A robot's elbow is moved from its turret: a reducer turns this lever, and the lever pulls a link. Datum: the shoulder axis z, positive to the right; the link's pin lies at x -400, y 0.

- Reducer: face z -190, spigot 284, up to 42 deep; sixteen M12 on 304 from 11.25°. Its fixed carrier, 250 across, reaches on to z -124.5.
- Roller bearing on the same axis: 150 outside, 50 wide, middle z -45. It takes the link's pull, and runs on the lower arm's journal, 100 across, which enters from the right; the arm's post behind that, 132 across, ends at z -19.
- Link eye: 112 across, 66 wide, middle z -45, 2 free each side. Its pin is 50 on the left and 40 on the right; flange on z -110, four M8 on 80 at 45°.
- Two rubber stops, 54 x 30, on y 84 at x -268, z -2 and -91; M5 at x ±15 about each.
- Gauge pin 8 at (-188.4, 24.8), entering from the left.
- Room: z -205 to 20.
- Peaks: 11,000 N m, link pull 89 kN. 400 a year.

The pull of 89 kN acts in the plane z -45, and so does the bearing, so the lever is built round that plane. A fork holds the pin from both sides; an overhung pin would bend far more. The fork's gap is 70, and its cheeks are 30 thick on the flanged side and 24 on the other.

From the fork the body grows from about 100 deep to 290 at the hub, as the bending moment does. The hub is a dish: one side seats the reducer, the other the bearing, pressed into 149.97. Each of the sixteen reducer screws passes on 11,000 / 0.152 / 16 = 4.5 kN.

Ductile iron takes the reversing load and casts well in sand, with 1.5° of draft from a parting at z -95. Two places lie across the draw and need cores: the fork's gap, and the recess 8 deep in the upper flank. Two pockets on the right side take out metal. The stop seats are milled in one pass, with a gap between them.

CAD program (build123d, mm):

```python
"""Crank."""

import math
from collections import namedtuple
from functools import cache
from build123d import *

CRANK_L = 400  # crank and forearm tail, pin to pin
LINK_Z = -45  # the rear link's plane, left of the forearm
DRAFT = 1.5
SLOPE = math.tan(math.radians(DRAFT))
STOCK = 4  # on cast faces that are machined
LEAD_IN = 0.8  # chamfer of seats, spigots and shaft ends
SPIGOT_PLAY = 0.12
GRIP = 0.03
PITCH = {3: 0.5, 4: 0.7, 5: 0.8, 6: 1, 8: 1.25, 10: 1.5, 12: 1.75, 16: 2, 20: 2.5, 22: 1.5}
PZ, NZ = Plane.XY, Plane((0, 0, 0), (1, 0, 0), (0, 0, -1))  # u, v = x, y and x, -y
PY, NY = Plane((0, 0, 0), (1, 0, 0), (0, 1, 0)), Plane.XZ  # u, v = x, -z and x, z
Facing = namedtuple("Facing", "name side at d top floor")
Seat = namedtuple("Seat", "name side points d top floor mouth", defaults=[None])
Pocket = namedtuple("Pocket", "name side corners top floor")
BackFace = namedtuple("BackFace", "name side at d rim top floor lead_in", defaults=[False])
Drilled = namedtuple("Drilled", "name side points d top depth reamed", defaults=[False])
Tapped = namedtuple("Tapped", "name side points d top depth pitch", defaults=[None])
Groove = namedtuple("Groove", "name side at d bore top floor")
Slot = namedtuple("Slot", "name side corners top floor")
MIDDLE = [(0, 0)]


def polar(radius, angle, about=(0, 0)):
    return about[0] + radius * math.cos(math.radians(angle)), about[1] + radius * math.sin(math.radians(angle))


def ring_of(d, count, start=0, about=(0, 0)):
    return [polar(d / 2, start + k * 360 / count, about) for k in range(count)]


def flipped(points):
    """The same points seen from the opposite side."""
    return [(u, -v, *rest) for u, v, *rest in points]


def oblong(u0, u1, v0, v1, radius):
    return [(u0, v0, radius), (u1, v0, radius), (u1, v1, radius), (u0, v1, radius)]


def outline(corners, inset=0.0, z=0.0):
    """A closed wire of lines and arcs through corners (x, y, radius), moved inward by inset."""
    spots = [Vector(c[0], c[1], z) for c in corners]
    sense = math.copysign(1, sum(a.cross(b).Z for a, b in zip(spots, spots[1:] + spots[:1])))
    bends = []
    for k, spot in enumerate(spots):
        into, out = (spot - spots[k - 1]).normalized(), (spots[(k + 1) % len(spots)] - spot).normalized()
        turn = math.atan2(into.cross(out).Z, into.dot(out))
        spot = spot + Vector(0, 0, sense).cross(into + out).normalized() * (inset / math.cos(turn / 2))
        radius = corners[k][2] - inset * math.copysign(1, turn * sense) if corners[k][2:] and corners[k][2] else 0
        run = radius * math.tan(abs(turn) / 2)
        crown = spot + (out - into).normalized() * radius * (1 / math.cos(turn / 2) - 1) if radius else None
        bends.append((spot - into * run, crown, spot + out * run))
    edges = []
    for (start, crown, end), following in zip(bends, bends[1:] + bends[:1]):
        if crown is not None:
            edges.append(Edge.make_three_point_arc(start, crown, end))
        if (following[0] - end).length > 1e-6:
            edges.append(Edge.make_line(end, following[0]))
    return Wire(edges)


def prism(corners, z0, z1):
    return Solid.extrude(Face(outline(corners, z=z0)), (0, 0, z1 - z0))


def turned(profile):
    """A solid of revolution about z through corners (radius, z, rounding)."""
    return Solid.revolve(Plane.XZ * Face(outline(profile)), 360, Axis.Z)


def rod(d, z0, z1, at=(0, 0)):
    return Solid.make_cylinder(d / 2, z1 - z0, Plane((*at, z0)))


def slab(corners, z0, z1, parting, edge=0):
    """A cast plate: the outline lies at the parting, both halves have draft, and the rims are rounded by edge."""
    levels = sorted({z0, parting, z1})
    solid = Solid.make_loft([outline(corners, abs(z - parting) * SLOPE, z) for z in levels], ruled=True)
    rims = [e for z in (z0, z1) if z != parting for e in solid.edges() if abs(e.center().Z - z) < 1e-4]
    return solid.fillet(edge, rims) if edge else solid


def puck(d, z0, z1, parting, edge=0, at=(0, 0)):
    """A round cast boss, d across at the parting."""
    rim = [(d / 2 - abs(z - parting) * SLOPE, z, edge * (z != parting)) for z in sorted({z0, parting, z1})]
    return Pos(*at) * turned([(0, z0), *rim, (0, z1)])


def beam(rows, parting, count=24):
    """A flowing body along x through rows (x, y0, y1, z0, z1, edge radius), with draft from the parting or, if that is None, from its middle."""
    rates = [[(v - u) / (b[0] - a[0]) for u, v in zip(a, b)] for a, b in zip(rows, rows[1:])]
    slopes = [rates[0], *([2 * p * q / (p + q) if p * q > 0 else 0 for p, q in zip(a, b)] for a, b in zip(rates, rates[1:])), rates[-1]]
    sections = []
    for i in range(count):
        x = rows[0][0] + (rows[-1][0] - rows[0][0]) * i / (count - 1)
        k = max(j for j in range(len(rows) - 1) if rows[j][0] <= x)
        h = rows[k + 1][0] - rows[k][0]
        t = (x - rows[k][0]) / h
        x, y0, y1, z0, z1, edge = [(1 + 2 * t) * (1 - t) ** 2 * a + t * (1 - t) ** 2 * h * p + t * t * (3 - 2 * t) * b + t * t * (t - 1) * h * q
                                   for a, b, p, q in zip(rows[k], rows[k + 1], slopes[k], slopes[k + 1])]
        widest = (z0 + z1) / 2 if parting is None else parting
        low, high = (widest - z0) * SLOPE, (z1 - widest) * SLOPE
        corners = [(y0 + low, z0, edge), (y1 - low, z0, edge), (y1, widest), (y1 - high, z1, edge), (y0 + high, z1, edge), (y0, widest)]
        sections.append(Plane.YZ * outline(corners, z=x))
    return Solid.make_loft(sections)


def tap_drill(d, pitch=None):
    return round(d - (pitch or PITCH[d]) + 0.001, 1) if d != 12 else 10.2


def tap_runout(d, pitch=None):
    """How far the drilled hole goes on under a thread."""
    return 3 * (pitch or PITCH[d])


def cutters(cut):
    """The solids that one machined feature takes away."""
    if isinstance(cut, (Pocket, Slot)):
        return [cut.side * prism(cut.corners, cut.floor, cut.top)]
    if isinstance(cut, (Facing, Groove)):
        return [cut.side * rod(cut.d, cut.floor, cut.top, cut.at)]
    r = cut.d / 2
    if isinstance(cut, BackFace):
        edge = [(r - LEAD_IN, cut.top), (r, cut.top - LEAD_IN)] if cut.lead_in else [(r, cut.top)]
        return [cut.side * (Pos(*cut.at) * turned([(r, cut.floor), (cut.rim / 2 + 10, cut.floor), (cut.rim / 2 + 10, cut.top), *edge]))]
    if isinstance(cut, Seat):
        mouth = [(r, cut.top)] if cut.mouth is None else [(r, cut.mouth - LEAD_IN), (r + LEAD_IN, cut.mouth)]
        profile = [(0, cut.floor), (r, cut.floor), *mouth, (0, mouth[-1][1])]
    else:
        floor = cut.top - cut.depth
        profile = [(r, floor), (r, cut.top), (0, cut.top)]
        if isinstance(cut, Tapped):
            r = tap_drill(cut.d, cut.pitch) / 2
            profile = [(r, floor - tap_runout(cut.d, cut.pitch)), (r, floor), *profile]
        profile = [(0, profile[0][1] - r * math.tan(math.radians(20))), *profile]
    tool = turned(profile)
    return [cut.side * (Pos(*p) * tool) for p in cut.points]


def machine(cuts):
    """Cuts the features into the part that is being built, in their order."""
    for cut in cuts:
        add(cutters(cut), mode=Mode.SUBTRACT, clean=False)


Reducer = namedtuple("Reducer", "carrier length body body_z flange flange_z case_bolts case_screw carrier_bolts carrier_screw")
SHOULDER_RV = Reducer(250, 137.5, 284, (12, 112), 325, (42, 72), ring_of(304, 16, 11.25), 12,
                      [polar(108, side + a) for side in (0, 90, 180, 270) for a in (-18, -6, 6, 18)], 12)
GAUGE_D = 8
CHEEK_OUT = 270
PLATE_PCD = 380
GAUGE_ANGLE = 7.5
CRANK_GAUGE = polar(PLATE_PCD / 2, 180 - GAUGE_ANGLE)  # a gauge pin through the turret's left cheek into the crank sets the forearm level
PLATE_SEAT = 8
CARRIER_Z = CHEEK_OUT - PLATE_SEAT
HUB_Z = CARRIER_Z - SHOULDER_RV.flange_z[1]
HUB_D = 346
PAD_X = -268
PAD_Y = 84
HUB_BEARING = (100, 150, 50)
HUB_BOSS_D = 212
JOURNAL_END, JOURNAL_ROOT = LINK_Z - HUB_BEARING[2] / 2, LINK_Z + HUB_BEARING[2] / 2 + 1


def hub_cuts(side):
    """The face by which lower arm and crank sit on their reducer's case."""
    return [Facing("hub face", side, (0, 0), HUB_D + 20, HUB_Z + STOCK + 1, HUB_Z),
            Seat("reducer seat", side, MIDDLE, SHOULDER_RV.body + SPIGOT_PLAY, HUB_Z, HUB_Z - 42, HUB_Z),
            Tapped("reducer screws", side, SHOULDER_RV.case_bolts, 12, HUB_Z, 25)]


EYE_W, EYE_D, LINK_PIN_D, PIN_LAND_D, FORK_PLAY = 66, 112, 40, 50, 2
CRANK_PARTING, CRANK_NEAR, CRANK_FAR = -95, 14, -110
PIN_AT, PIN_BOLTS = (-CRANK_L, 0), ring_of(80, 4, 45)
CRANK_ROWS = [(-CRANK_L - 5, -51, 51, -109, 13, 9), (-300, -58, 62, -110, 13, 9), (-220, -84, 84, -128, 8, 10),
              (-130, -122, 122, -165, -14, 12), (-20, -146, 146, -170, -50, 12), (90, -110, 110, -170, -76, 12)]
CRANK_POCKET = [(-262, 8, 8), (-10, 12, 20), (-10, 122, 24), (-130, 98, 100)]
FLANK_AT, FLANK_SLANT, FLANK_RECESS = (-160, 109), 23, [(-62, 26, 6), (56, 38, 6), (48, 84, 6)]  # in the crank's upper flank
CRANK_FLANK = Pos(*FLANK_AT) * Rot(0, 0, FLANK_SLANT)
PAD_Z = (-2, -91)
CRANK_CUTS = [
    *hub_cuts(NZ),
    Facing("pin face, left", NZ, PIN_AT, EYE_D + 6, -CRANK_FAR + STOCK + 1, -CRANK_FAR),
    Seat("pin bore", NZ, [PIN_AT], PIN_LAND_D, -CRANK_FAR, -LINK_Z, -CRANK_FAR),
    Tapped("pin screws", NZ, [(u - CRANK_L, v) for u, v in PIN_BOLTS], 8, -CRANK_FAR, 18),
    Seat("gauge face", NZ, flipped([CRANK_GAUGE]), 16, 152, 136),
    Drilled("gauge hole", NZ, flipped([CRANK_GAUGE]), GAUGE_D, 136, 12, True),
    Facing("pin face, right", PZ, PIN_AT, EYE_D + 6, CRANK_NEAR + STOCK + 1, CRANK_NEAR),
    Seat("pin bore", PZ, [PIN_AT], LINK_PIN_D, CRANK_NEAR, LINK_Z, CRANK_NEAR),
    Facing("bearing boss", PZ, (0, 0), HUB_BOSS_D + 6, JOURNAL_ROOT + STOCK + 1, JOURNAL_ROOT),
    Seat("bearing seat", PZ, MIDDLE, HUB_BEARING[1] - GRIP, JOURNAL_ROOT, JOURNAL_END, JOURNAL_ROOT),
    Pocket("fork", PY, oblong(-480, -300, -LINK_Z - EYE_W / 2 - FORK_PLAY, -LINK_Z + EYE_W / 2 + FORK_PLAY, 12), 70, -1),
    Pocket("fork", NY, oblong(-480, -300, LINK_Z - EYE_W / 2 - FORK_PLAY, LINK_Z + EYE_W / 2 + FORK_PLAY, 12), 70, 0),
    Pocket("stop pad seats", PY, oblong(PAD_X - 36, PAD_X + 32, -30, 125, 11), PAD_Y + 8, PAD_Y),
    Pocket("gap between the pads", PY, oblong(PAD_X - 44, PAD_X + 44, -PAD_Z[0] + 17, -PAD_Z[1] - 17, 11), PAD_Y + 8, PAD_Y - 14),
    Tapped("stop pad screws", PY, [(PAD_X + dx, -z) for z in PAD_Z for dx in (-15, 15)], 5, PAD_Y, 11),
]


@cache
def crank_skin():
    with BuildPart() as skin:
        add(beam(CRANK_ROWS, CRANK_PARTING, 18))
        add(puck(HUB_D + 4, -HUB_Z - STOCK, -84, CRANK_PARTING, 8))
        add(puck(EYE_D + 2, CRANK_FAR - 3, CRANK_NEAR + 3, CRANK_PARTING, 8, PIN_AT))
        add(slab(oblong(PAD_X - 29, PAD_X + 29, 40, PAD_Y + 6, 9), -108, 15, CRANK_PARTING, 3))
        add([slab(side(CRANK_POCKET), -90, 20, 20, 4) for side in (list, flipped)], mode=Mode.SUBTRACT)
        add(CRANK_FLANK * (PY * slab(FLANK_RECESS, -8, 12, 12, 3)), mode=Mode.SUBTRACT)
        add(puck(SHOULDER_RV.body - 8, -200, -112, -200, 16), mode=Mode.SUBTRACT)
        add(puck(HUB_BOSS_D, CRANK_PARTING, JOURNAL_ROOT + STOCK, CRANK_PARTING, 5))
        add([puck(HUB_BEARING[1] - 6, JOURNAL_END + STOCK, 0, 0), puck(HUB_BEARING[1] - 12, JOURNAL_END - 10, 0, 0, 6)], mode=Mode.SUBTRACT)
    return skin.part


@cache
def crank_room():
    return prism(oblong(-480, -304, -80, 100, 10), LINK_Z - EYE_W / 2 + 1, LINK_Z + EYE_W / 2 - 1)


with BuildPart() as crank:
    add(crank_skin())
    add(crank_room(), mode=Mode.SUBTRACT)
    machine(CRANK_CUTS)

result = crank.part
```
